Eleven air units, 2.6 kg together, are fitted and piped on a bench, then go into their control box on one plate. Design that plate.

Zero is the middle of the box's lower edge; figures are across, then up, in mm. The plate sits on four M6 standoffs, 15 mm long, at (±62, 30) and (±62, 289). It must pass a front opening 256 wide, and fit between floor and roof at 2 and 398.

The units' feet take M4 screws at:
(−38, 340) (114, 340) (−116, 352) (−60, 352) (−26, 257) (22, 257) (56, 257) (104, 257) (−31, 175) (115, 175) (−38, 141) (−6, 75) (−110, 74) (−82, 74) (26, 143) (114, 143) (30, 72) (118, 72) (30, 106) (118, 106) (−26, 46) (26, 46).

Nobody can reach behind it once it is in. The box rides on a moving arm, indoors. 200 a year.

With no access from behind, nuts are out: the plate itself has to hold the threads. That sets its thickness. At 4 mm an M4 screw gets nearly six turns, plenty for 2.6 kg shared by 22 screws.

It is laser cut from S235, tapped M4 at the 22 places and zinc plated. Four 6.6 mm holes pass the M6 screws into the standoffs, whose 15 mm leave room for screw tips that come through.

The outline is 250 × 370 mm. The width leaves 3 mm at each side of the front opening, so the piped plate goes straight in, and still keeps 7 mm from the outermost screw's centre to the edge. The height leaves 13 mm at top and bottom. The corners are rounded to 6 mm.

CAD program (FreeCAD, mm):

```python
"""Valve plate."""

import FreeCAD as App
import Part
from FreeCAD import Vector

BOX_H = 400
BOX_SCREW, BOX_BOLTS = 6, [(x, h) for x in (-62, 62) for h in (30, 289)]
PANEL_W = 250
PANEL_H = 370
PANEL_T = 4
VALVE_SCREW = 4
TANK = dict(at=(38, 340), screws=[(-76, 0), (76, 0)])
FILTER = dict(at=(-88, 320), screws=[(-28, 32), (28, 32)])
REGULATOR = dict(at=(-2, 225), screws=[(-24, 32), (24, 32)])
REGULATOR_PITCH = 82
MANIFOLD = dict(at=(42, 175), screws=[(-73, 0), (73, 0)])
BOOSTER = dict(at=(-22, 108), screws=[(-16, 33), (16, -33)])
LOCK_UP = dict(at=(-96, 118), screws=[(-14, -44), (14, -44)])
LIFT_VALVE = dict(at=(70, 143), screws=[(-44, 0), (44, 0)])


def spool_valve(at, *ports):
    """A slim valve with its ports, given by name, in a row."""
    half = 9 * (len(ports) - 1)
    return dict(at=at, screws=[(-half - 17, 0), (half + 17, 0)])


BRAKE_VALVE = spool_valve((74, 72), "pilot", "in", "elbow", "column")
CHECK_VALVE = spool_valve((0, 46), "in", "out")
RESERVOIR = dict(at=(74, 106), screws=[(-44, 0), (44, 0)])
VALVES = {"Tank-1": (TANK, TANK["at"]), "Filter regulator-1": (FILTER, FILTER["at"]), "Precision regulator-1": (REGULATOR, REGULATOR["at"]),
          "Precision regulator-2": (REGULATOR, (REGULATOR["at"][0] + REGULATOR_PITCH, REGULATOR["at"][1])),
          "Manifold-1": (MANIFOLD, MANIFOLD["at"]), "Booster-1": (BOOSTER, BOOSTER["at"]), "Lock-up valve-1": (LOCK_UP, LOCK_UP["at"]),
          "Lift valve-1": (LIFT_VALVE, LIFT_VALVE["at"]), "Brake valve-1": (BRAKE_VALVE, BRAKE_VALVE["at"]),
          "Pilot reservoir-1": (RESERVOIR, RESERVOIR["at"]), "Check valve-1": (CHECK_VALVE, CHECK_VALVE["at"])}
VALVE_SCREWS = [(x + dx, h + dh) for valve, (x, h) in VALVES.values() for dx, dh in valve["screws"]]
CLEAR = {4: 4.5, 5: 5.5, 6: 6.6, 8: 9, 10: 11, 12: 13.5}


def holes(diameter, places):
    """Cutters for holes along z at the places, right through the panel."""
    return [Part.makeCylinder(diameter / 2, PANEL_T + 2, Vector(x, y, -1)) for x, y in places]


plate = Part.makeBox(PANEL_W, PANEL_H, PANEL_T, Vector(-PANEL_W / 2, (BOX_H - PANEL_H) / 2, 0))
corners = [e for e in plate.Edges if e.BoundBox.ZLength > PANEL_T / 2]
plate = plate.makeFillet(6, corners)
plate = plate.cut(holes(CLEAR[BOX_SCREW], BOX_BOLTS) + holes(VALVE_SCREW, VALVE_SCREWS))

result = plate
Part.show(result)
```
